A small stepper motor with a lead screw for a shaft pushes a dispensing arm in and out. This part holds the motor on a moving plate.

Datum: the screw's axis at the motor's front face; x points along the screw, away from the motor.

- Motor: 28 mm square, with a locating boss 22 mm across and 2 mm high. Four M2.5 threads, 3.5 mm deep, lie on a 23 mm square. The screw is 6 mm in diameter.
- Plate: top face 18 mm below the axis, with two 3.4 mm holes at x = 6, y = ±6, reached from below.
- The arm's nut, a 13 mm hexagon round the screw, must come to a firm stop against this part at x = 10.
- A sliding carrier passes 19 mm to one side of the axis.
- Load: 60 N along the screw, either way.
- Indoor use. 40 a year.

The stop position makes this a block 10 mm thick, with the motor on one face and the nut landing on the other. I mill it from 6061 rather than bend a bracket, because the face has to stay square to the screw when the nut hits it.

A 22.25 mm recess, 2.5 mm deep, centres the motor's boss. Beyond it the bore narrows to 7 mm, which clears the screw and leaves metal for the nut to strike. The motor screws enter from the nut's side. Their heads sink 3 mm, clear of the hexagon, and 7 mm of grip lets M2.5 x 10 screws reach 3 mm into the motor.

The block is 31 mm wide, so the carrier passes with 3.5 mm to spare. Two M3 threads in its foot fit between the lower motor screws. In the worse direction, 60 N at 18 mm tips the block about an edge 4 mm from those threads: 270 N, or 135 N a screw, which M3 carries easily.

The model, in CadQuery:

```python
"""Motor mount."""

import cadquery as cq

PITCH = {2.5: 0.45, 3: 0.5, 4: 0.7, 5: 0.5, 6: 1, 8: 1.25, 10: 1, 14: 1, 16: 1.5, 20: 1}
CLEAR = {2.5: 2.9, 3: 3.4, 4: 4.5, 6: 6.6, 8: 9, 10: 10.2, 14: 14.2, 16: 16.3}
COUNTERBORE = {2.5: 5, 3: 6.5, 4: 8.5, 8: 14.5}
LIFT_T = 10
SCREW_Y = -31
SCREW_Z = 28
MOUNT_X = (-80, -70)
MOUNT_SCREWS = [(-74, SCREW_Y - 6), (-74, SCREW_Y + 6)]
NEMA11 = 11.5
MOUNT_GRIP = 7


def core(m):
    return round((m - PITCH[m]) * 20) / 20


def tap(places, m, depth):
    """A blind thread over its deeper core hole."""
    return places.cboreHole(core(m), m, depth, depth + 3 * PITCH[m])


thick = MOUNT_X[1] - MOUNT_X[0]
bottom = LIFT_T - SCREW_Z

p = (
    cq.Workplane("XY", origin=(0, 0, bottom))
    .box(thick, 31, 16 - bottom, centered=(False, True, False))
    .faces("<X")
    .workplane(origin=(0, 0, 0))
    .cboreHole(7, 22.25, 2.5)
    .faces(">X")
    .workplane(origin=(0, 0, 0))
    .rarray(2 * NEMA11, 2 * NEMA11, 2, 2)
    .cboreHole(CLEAR[2.5], COUNTERBORE[2.5], thick - MOUNT_GRIP)
)
screws = (
    p.faces("<Z")
    .workplane(origin=(0, 0, 0))
    .pushPoints([(x - MOUNT_X[0], y - SCREW_Y) for x, y in MOUNT_SCREWS])
)

result = tap(screws, 3, 7)
```
